- This wall parts a solvent chamber's bay, on its left, from a console with mains parts, on its right. Leaked liquid must not reach the mains side through the lead openings.
- Datum in mm: right face x 0, cabinet front y 0, bench z 0.
- Hood skin, 1.2 thick, over front and top: outside y 0 and z 570, 100 radius between; rear lip down to z 550.
- Base: top face z 17, from y 5.2 to 395 at this wall; fixings x -12, y 70 and 360.
- Rear panel: front face y 399; fixings x -12, z 70, 300 and 530.
- Console: a flat rib lies on the right face, fixed at (y, z) = (17, 100), (17, 340) and (280, 554). Hands push on the console with up to 30 N.
- Gas hose, signal leads and heater leads cross at y 120, 190 and 320, z 70, in membrane grommets for 25 mm holes.
- Earth point on the right: y 355, z 120.
- Yearly need: 200.

Liquid that leaks from the chamber collects on the base, so the openings for leads have to be high. With their centres at z 70, the 25 mm grommet holes begin at z 57.5, which is 40.5 mm above the base.

Without sealant, the wall's lower edge lets liquid through. It stands 2.4 mm above the base for 35 mm in front of the foot and for 11 mm behind it, and the screwed foot is not tight either, so a leak could run under the wall to the mains parts. Before the console's parts go in, a bead of solvent-resistant sealant therefore closes this edge from one end of the base to the other and fills both gaps. It is laid from the right, along the outside of the foot's bend, and has to be cut and laid anew whenever the hood comes off the base. The base stops 4 mm short of the skin and of the rear panel, and liquid that gets there drips to the bench.

I use 1.2 mm DC01, laser cut, folded and powder coated with the welded hood. The outline follows the inside of the skin, with a 98.8 mm corner.

Both folds, a foot on the base and a lip for the rear panel, turn left and reach 20 mm from the right face. That face stays flat, so the console's rib can lie against it. The rear lip ends at z 548, 2 mm under the skin's lip.

A 1.2 mm sheet holds less than two turns of an M4 thread, so the eight fixings get 5.4 mm holes for pressed-in nuts. A 4 mm hole takes the earth stud.

The part in FreeCAD (millimetres):

```python
"""Divider. Its right face, x 0 in the brief, lies at x = 189 here; y and z are the brief's."""

from math import cos, radians
import FreeCAD as App
import Part
from FreeCAD import Vector

UP, DOWN, FORE, AFT, PORT, STAR = (Vector(0, 0, 1), Vector(0, 0, -1), Vector(0, -1, 0), Vector(0, 1, 0),
                                   Vector(-1, 0, 0), Vector(1, 0, 0))
T, BASE_T = 1.2, 2  # sheet; the inside radius of a bend is one thickness
SPLIT = 189
SILL, TOP, REAR = 15, 570, 399
DECK, LIP = SILL + BASE_T, 20
HOOD_R = 100


def seat(x, y, z, way):
    """A place on a face, with z along the way that a screw's head points."""
    return App.Placement(Vector(x, y, z), App.Rotation(UP, way))


def behind(places, grip):
    return [p * App.Placement(Vector(0, 0, -grip), App.Rotation()) for p in places]


GROMMETS = [seat(SPLIT - T / 2, y, 70, STAR) for y in (120, 190, 320)]
EARTH = seat(SPLIT - T, 355, 120, STAR)
DIVIDER_SCREWS = [seat(SPLIT - 12, y, SILL, DOWN) for y in (70, 360)]
RIB_SCREWS = [seat(SPLIT + T, y, z, STAR) for y, z in ((17, 100), (17, 340), (280, TOP - 16))]
REAR_SEATS = [seat(SPLIT - 12, REAR + T, z, AFT) for z in (70, 300, 530)]
M4_NUTS = behind(REAR_SEATS, 2 * T) + behind(DIVIDER_SCREWS, BASE_T + T) + behind(RIB_SCREWS, 2 * T)


def holes(places, d, reach=5):
    drill = Part.makeCylinder(d / 2, 2 * reach, Vector(0, 0, -reach))
    return [drill.transformed(p.toMatrix()) for p in places]


def flange(start, end, inward, up, height=LIP, t=T):
    """A square bend and its leg; start and end lie on the outside corner."""
    def at(a, b):
        return start + inward * a + up * b

    outer = 2 * t - 2 * t * cos(radians(45))
    inner = 2 * t - t * cos(radians(45))
    section = Part.Wire([
        Part.Arc(at(2 * t, 0), at(outer, outer), at(0, 2 * t)).toShape(),
        Part.makeLine(at(0, 2 * t), at(0, height)),
        Part.makeLine(at(0, height), at(t, height)),
        Part.makeLine(at(t, height), at(t, 2 * t)),
        Part.Arc(at(t, 2 * t), at(inner, inner), at(2 * t, t)).toShape(),
        Part.makeLine(at(2 * t, t), at(2 * t, 0)),
    ])
    return Part.Face(section).extrude(end - start)


def profile(inset, x):
    """The side view of the hood, so far inside its skin and clear of the bend at its foot."""
    foot, back, top = DECK + 2 * T, REAR - 2 * T, TOP - inset
    r = HOOD_R - inset
    bow = r - r * cos(radians(45))
    corners = [Vector(x, inset, top - r), Vector(x, inset, foot), Vector(x, back, foot),
               Vector(x, back, top), Vector(x, inset + r, top)]
    edges = [Part.makeLine(a, b) for a, b in zip(corners, corners[1:])]
    edges.append(Part.Arc(corners[-1], Vector(x, inset + bow, top - bow), corners[0]).toShape())
    return Part.Face(Part.Wire(edges))


side = profile(T, SPLIT).extrude(PORT * T)
side = side.fuse([
    flange(Vector(SPLIT, REAR, 40), Vector(SPLIT, REAR, TOP - LIP - 2), FORE, PORT),
    flange(Vector(SPLIT, 40, DECK), Vector(SPLIT, REAR - 15, DECK), UP, PORT),  # sealed to the base, as are the gaps at its ends
]).removeSplitter()
side = side.cut(holes(M4_NUTS, 5.4) + holes([EARTH], 4) + holes(GROMMETS, 25))

result = side
Part.show(result)
```
